The arm of a sprue picker hangs from a yoke at the front of this shaft; a crank at its rear turns it through up to 90°. Distances run rearward from the yoke's front face.

- Yoke: bore 32, from 0 to 40, with an 8 mm keyway.
- Bearings: two 6205 (25 bore, 15 wide), at 54 to 69 and 144 to 159, with a spacer between their inner rings. A cover with a 34 mm hole stands in front of them, from 47.
- Crank: bore 25, from 174 to 193, 8 mm keyway; a spacer, slotted for the key, fills the gap from the rear bearing.
- A 3 mm washer and a 10 mm M20 × 1.5 nut clamp the crank.
- Crank link: up to 1,570 N sideways at 230.
- Torque: up to 185 N m if the arm is blocked.
- Weight: about 215 N, 190 ahead of the yoke's face.
- 400 a year.

Bearings, cover, spacers and crank all have to slip on from the rear, so the diameters only fall that way: 32, 25, then a 20 mm thread. The yoke goes on from the front against a 48 mm collar. The shaft stops 1 mm short of the yoke's face, so a screw in its M10 end thread pulls the yoke home.

The link bends the shaft most behind the rear bearing: 1,570 N × 78.5 mm = 123 N m, or 80 MPa in 25 mm. With 60 MPa of torsion that suits plain C45.

It is turned against the tailstock, then the two keyseats are milled 4 mm deep. Only the bearing seats are ground, 0.01 mm over size. Between them the shaft is relieved to 24.8 mm, so the front bearing is pressed over short lengths only. Behind them it is 0.02 mm under size, and the crank slides on. The shoulder ends 0.7 mm inside the crank, so the nut clamps the crank and not the shaft.

The part in build123d (millimetres):

```python
"""Swing shaft. z runs rearward; z = 0 lies 108 mm behind the yoke's front face."""

from dataclasses import dataclass
from math import radians, tan
from build123d import *

X = Vector(1, 0, 0)
Z = Vector(0, 0, 1)
LEAD = 0.5  # lead-in chamfer on bores and shaft ends
PITCH = {3: 0.5, 4: 0.7, 5: 0.8, 6: 1, 8: 1.25, 10: 1.5, 12: 1.75, 16: 2}  # ISO 261 coarse
BEARING_6205 = (25, 33.6, 52, 15)
JOURNAL_D, _, HEAD_BORE, BEARING_W = BEARING_6205
FRONT_BEARING_Y, REAR_BEARING_Y = -54, 36
COLLAR_D, COLLAR_T, HUB_BORE = 48, 6, 32
KEY_W = 8
KEY_L = 25
KEYSEAT = 4
YOKE_KEY_Y, CRANK_KEY_Y = -87, 71
TAIL_D = 20
TAIL_L = 17
CRANK_Y, CRANK_T = 66, 19.05
YOKE_Y = -108
YOKE_REAR_Y = -68


def mouth(at, way, x=None):
    """A place whose z points along way."""
    return (Plane(at, z_dir=way) if x is None else Plane(at, x_dir=x, z_dir=way)).location


def spin(points, mode=Mode.ADD):
    """Revolves an outline (r, z) about z."""
    with BuildSketch(Plane.XZ) as section:
        Polygon(*points, align=None)
    revolve(section.sketch, Axis.Z, mode=mode)


def prism(sketch, plane, start, end, mode=Mode.ADD):
    """Extrudes a flat sketch, laid on plane, from start to end along the plane's normal."""
    extrude(plane.offset(start) * sketch, end - start, dir=plane.z_dir, mode=mode)


@dataclass(frozen=True)
class Holes:
    """Like holes that enter at spots and run along way. kind: drill, flat (a flat floor), ream, bore or tap."""

    kind: str
    d: float
    depth: float
    way: Vector
    spots: list
    through: bool = False
    lead: float = 0
    fine: float = 0

    @property
    def pitch(self):
        return self.fine or PITCH[self.d]

    @property
    def core(self):
        """Diameter and depth of the drilled hole."""
        if self.kind == "tap":
            return round(self.d - self.pitch + 0.001, 1), self.depth + (0 if self.through else 3 * self.pitch)
        if self.kind == "ream":
            return round(self.d - (0.2 if self.d < 13 else 0.5), 1), self.depth + (0 if self.through else 1)
        return self.d, self.depth

    @property
    def outline(self):
        r, (core, deep) = self.d / 2, self.core
        points = [(0, 0), (r + self.lead, 0), *([(r, self.lead)] if self.lead else []), (r, self.depth)]
        if self.through or self.kind in ("flat", "bore"):
            return points + [(0, self.depth)]
        if core < self.d:
            points += [(core / 2, self.depth), (core / 2, deep)]
        return points + [(0, deep + core / 2 * tan(radians(31)))]


def cutter(holes):
    with BuildPart() as part:
        spin(holes.outline)
    return part.part


def drill(*sets):
    for holes in sets:
        tool = cutter(holes)
        with Locations([mouth(spot, holes.way) for spot in holes.spots]):
            add(tool, mode=Mode.SUBTRACT)


@dataclass(frozen=True)
class Turning:
    """A turned piece along z: steps, bores and grooves as (diameter, from, to), its edges broken by lead."""

    steps: list
    bores: list = ()
    grooves: list = ()
    lead: float = LEAD

    def side(self, steps, out):
        points = []
        for k, (d, z0, z1) in enumerate(steps):
            for z, other, way in ((z0, k - 1, 1), (z1, k + 1, -1)):
                proud = not 0 <= other < len(steps) or out * (d - steps[other][0]) > 2 * self.lead
                points += [(d / 2 - out * self.lead, z), (d / 2, z + way * self.lead)][::way] if proud and self.lead else [(d / 2, z)]
        return points

    @property
    def outside(self):
        return self.side(self.steps, 1)

    @property
    def inside(self):
        return self.side(self.bores, -1) or [(0, self.steps[0][1]), (0, self.steps[-1][2])]


def turned(turning):
    spin(turning.outside + turning.inside[::-1])
    for root, z0, z1 in turning.grooves:
        rim = max(step[0] for step in turning.steps)
        spin([(root / 2, z0), (rim, z0), (rim, z1), (root / 2, z1)], Mode.SUBTRACT)


SHAFT_NOSE, SHAFT_NECK = YOKE_Y + 1, CRANK_Y + CRANK_T - 0.7
SWING_SHAFT = Turning(
    [(HUB_BORE - 0.02, SHAFT_NOSE, YOKE_REAR_Y), (COLLAR_D, YOKE_REAR_Y, YOKE_REAR_Y + COLLAR_T), (HUB_BORE, YOKE_REAR_Y + COLLAR_T, FRONT_BEARING_Y),
     (JOURNAL_D + 0.01, FRONT_BEARING_Y, REAR_BEARING_Y + BEARING_W), (JOURNAL_D - 0.02, REAR_BEARING_Y + BEARING_W, SHAFT_NECK), (TAIL_D, SHAFT_NECK, SHAFT_NECK + TAIL_L)],
    grooves=[(JOURNAL_D - 0.2, FRONT_BEARING_Y + BEARING_W + 1, REAR_BEARING_Y - 1), (TAIL_D - 2.3, SHAFT_NECK, SHAFT_NECK + 3)])
SHAFT_THREAD = Holes("tap", 10, 22, Z, [(0, 0, SHAFT_NOSE)])
KEYSEATS = ((YOKE_KEY_Y, HUB_BORE / 2 - KEYSEAT), (CRANK_KEY_Y, JOURNAL_D / 2 - KEYSEAT))  # middle, floor


def key_outline():
    with BuildSketch() as sketch:
        SlotOverall(KEY_L, KEY_W)
    return sketch.sketch


with BuildPart() as part:
    turned(SWING_SHAFT)
    drill(SHAFT_THREAD)
    for middle, floor in KEYSEATS:
        prism(key_outline(), Plane((0, 0, middle), x_dir=Z, z_dir=X), floor, COLLAR_D / 2, Mode.SUBTRACT)

result = part.part
```
